Needed: the fixed pivot for a swinging link on the side of a walking robot, 400 a year.

- The link is acetal sheet, nominally 6 mm thick and sold within 0.2 mm. Its reamed hole is 8 mm with 0.4 mm chamfers.
- The pivot mounts on the end of an aluminium rod that is flush with the robot's side plate. The rod has an M5 thread 12 mm deep, opened to 5.1 mm for the first 1.5 mm.
- A washer, 5.3 x 10 x 1 mm, lies between the rod's end and the pivot.
- The link swings through part of a turn at every step, and loads the pivot sideways with up to 55 N.
- The pivot must be tight on the rod while the link stays free, and must come off with a hexagon key.

One turned piece does three jobs: screw, journal and retaining head. I make it from free-cutting steel and blacken it.

The journal is 7.94 mm across, a running fit in the 8 mm hole. It is 6.4 mm long, so the thickest sheet still has 0.2 mm of end play. Its lower shoulder clamps the washer against the rod, and the link carries no preload.

The thread reaches 11 mm below that shoulder: 1 mm through the washer and 10 mm into the rod. It runs out in the rod's opened mouth.

The load acts about 4.2 mm from the rod's end, and so 5.7 mm from the first thread that holds, below the opened mouth. Even without help from the clamped shoulder, the thread's 4 mm core sees 55 x 5.7 / 6.3 = 50 MPa, which is low for steel.

The head is 10 mm across, so it covers the chamfered hole, and 6 mm high. It has a 3 mm hexagon socket, 2.2 mm deep.

The model, in CadQuery:

```python
"""Upper stud."""

import math
import cadquery as cq

RUN = 0.06  # a journal is so much under its reamed hole
SHEET_PLAY = 0.4
LEAD_IN = 0.4
PITCH = {1.6: 0.35, 2: 0.4, 2.5: 0.45, 3: 0.5, 4: 0.7, 5: 0.8}
SHEET = 6
WASHER_T = 1
ROCKER_DEPTH = WASHER_T
PIVOT_D = 8
PIN_THREAD = 5
STUD_SOCKET = (3, 2.2, 2.8)
STUD_HEAD_D = 10
UPPER_STUD_HEAD = 6
STUD_GRIP = 7
TIE_WEB = 3


def turned(profile):
    """A body of revolution through points (radius, height)."""
    return cq.Workplane("XZ").polyline(profile).close().revolve(360, (0, 0), (0, 1))


def drilled(diameter, depth):
    """The room of a blind hole down from z = 0, ending in a 118 degree point."""
    point = diameter / 2 / math.tan(math.radians(59))
    return turned([(0, 0), (diameter / 2, 0), (diameter / 2, -depth), (0, -depth - point)])


def hex_socket(af, depth, drill_depth):
    """The room of a broached hexagon socket over its pilot hole, down from z = 0."""
    hexagon = cq.Workplane("XY").polygon(6, af / math.cos(math.radians(30))).extrude(-depth)
    return drilled(af, drill_depth).union(hexagon)


def threaded_end(thread, length):
    return [(thread / 2 - PITCH[thread] * 0.7, -length), (thread / 2, PITCH[thread] * 0.7 - length)]


def stud_profile(depth, head):
    journal, top = (PIVOT_D - RUN) / 2, SHEET + SHEET_PLAY
    return [
        *threaded_end(PIN_THREAD, depth + TIE_WEB + STUD_GRIP),
        (PIN_THREAD / 2, 0),
        (journal - LEAD_IN / 2, 0),
        (journal, LEAD_IN / 2),
        (journal, top),
        (STUD_HEAD_D / 2, top),
        (STUD_HEAD_D / 2, top + head - LEAD_IN),
        (STUD_HEAD_D / 2 - LEAD_IN, top + head),
    ]


depth = ROCKER_DEPTH
head = UPPER_STUD_HEAD

profile = stud_profile(depth, head)
pivot = turned([(0, profile[0][1]), *profile, (0, profile[-1][1])])

result = pivot.cut(hex_socket(*STUD_SOCKET).translate((0, 0, profile[-1][1])))
```
